The shaft turns a humanoid robot's head and lets a cable through its middle. The cable is 4 mm thick, with its plug already on, and needs a 12 mm hole all the way.

Heights are from the shoulder deck's top, on the neck's axis:
- Two 20 mm bearings, 7 wide, end at z 0 and z -55. A DIN 471 circlip below the lower one holds the shaft.
- A gear with a 20 mm bore and a 4 mm keyway fills z 0 to 20 and presses on the upper bearing.
- The yoke that carries the head rests at z 116. It has an 18 mm centring hole and four M4 countersunk screws from above on a 32 mm circle, the first at 45° to the gear's keyway.

Loads: 100 N sideways at z 260, and 1.8 N m of torque. It turns 80° each way, at 45° a second. Indoors; we build ten a year.

At the deck the side push bends the shaft with 26 N m, and the cable's hole takes the middle out of it. A 20 mm journal with a 12 mm bore sees 38 MPa there and about 45 MPa at the keyseat, which is little for steel. I turn it from free-cutting 11SMnPb30, both journals in one set-up.

Above the gear the shaft grows to 25 mm. That step rests on the gear's top, so gear, bearings and circlip lock together with 0.3 mm of play: 0.2 between bearing and groove, and 0.1 because the circlip is 1.2 thick. The circlip's groove is 19 mm in diameter and 1.3 wide.

The upper end is a flange, 42 x 8, with four M4 threads and a 17.95 mm spigot, 3 high, that centres the yoke.

At 178 mm the hole is too long to drill comfortably from one side. It is 13 mm for the upper 85 and 12 below, drilled from both ends, so a small mismatch leaves no ledge for a plug that comes from below. From above it would meet the 0.5 mm step, so the cable is threaded upward. The keyseat is 10 long and 2.5 deep.

Both mouths of the hole are rounded by 0.5 mm. Sharp ones would chafe the cable, which twists at the lower one and bends over the upper.

CAD program (build123d, mm):

```python
"""Neck shaft."""

import math
from build123d import *

DECK_Z = 450
NECK_BEARING = (20, 32, 7)
HOUSING_L = 55
GEAR_TO = 20
KEY_SIZE = 4
KEY_L = 10
KEY_Z = 10
KEY_SEAT = 2.5
YOKE_Z = 566
SHAFT_NECK, SHAFT_FLANGE, SHAFT_FLANGE_T, SHAFT_BOLTS, SHAFT_PILOT, SHAFT_SPIGOT, SHAFT_BORE, SHAFT_TAIL = 25, 42, 8, 32, 18, 3, 12, 4  # the bore passes the cable's plug
SHAFT_MOUTH, SHAFT_MOUTH_L = 13, 85  # the bore is stepped, and drilled from both ends
BORE_ROUND = 0.5  # at both mouths of the bore, where the cable twists and bends
CIRCLIP_GROOVE, CIRCLIP_SLOT, END_PLAY = 19, 1.3, 0.2  # DIN 471 groove; END_PLAY is from bearing to groove, and the circlip's 0.1 in its groove adds to it
LOW = (Align.CENTER, Align.CENTER, Align.MIN)


def rod(at, way, d, length, mode=Mode.ADD):
    """A cylinder from a point along a direction."""
    with Locations(Plane(at, z_dir=way)):
        Cylinder(d / 2, length, align=LOW, mode=mode)


def bore(at, way, d, depth):
    rod(at, way, d, depth, Mode.SUBTRACT)


def turned(profile):
    """A revolve about z of (radius, height) points."""
    with BuildSketch(Plane.XZ) as section:
        Polygon(*profile, align=None)
    revolve(section.sketch, Axis.Z)


def polar(radius, *angles):
    return [(radius * math.cos(math.radians(a)), radius * math.sin(math.radians(a))) for a in angles]


def shaft_screws():
    return polar(SHAFT_BOLTS / 2, 45, 135, 225, 315)


journal, top, foot = NECK_BEARING[0] / 2, YOKE_Z - DECK_Z, -HOUSING_L - SHAFT_TAIL
pilot, groove, step = (SHAFT_PILOT - 0.05) / 2, -HOUSING_L - END_PLAY, top + SHAFT_SPIGOT - SHAFT_MOUTH_L
with BuildPart() as shaft:
    turned([(SHAFT_BORE / 2, foot), (journal - 0.5, foot), (journal, foot + 0.5), (journal, groove - CIRCLIP_SLOT), (CIRCLIP_GROOVE / 2, groove - CIRCLIP_SLOT),
            (CIRCLIP_GROOVE / 2, groove), (journal, groove), (journal, GEAR_TO), (SHAFT_NECK / 2, GEAR_TO), (SHAFT_NECK / 2, top - SHAFT_FLANGE_T),
            (SHAFT_FLANGE / 2, top - SHAFT_FLANGE_T), (SHAFT_FLANGE / 2, top), (pilot, top), (pilot, top + SHAFT_SPIGOT - 0.5), (pilot - 0.5, top + SHAFT_SPIGOT),
            (SHAFT_MOUTH / 2, top + SHAFT_SPIGOT), (SHAFT_MOUTH / 2, step), (SHAFT_BORE / 2, step - 0.3)])
    fillet([shaft.edges().group_by(Axis.Z)[end].sort_by(SortBy.LENGTH)[0] for end in (0, -1)], BORE_ROUND)  # the inner edge of each end face
    for x, y in shaft_screws():
        bore((x, y, top), (0, 0, -1), 4, SHAFT_FLANGE_T)
    with BuildSketch(Plane((journal - KEY_SEAT, 0, KEY_Z), x_dir=(0, 0, 1), z_dir=(1, 0, 0))):
        SlotOverall(KEY_L, KEY_SIZE)
    extrude(amount=KEY_SIZE, mode=Mode.SUBTRACT)

result = shaft.part
```
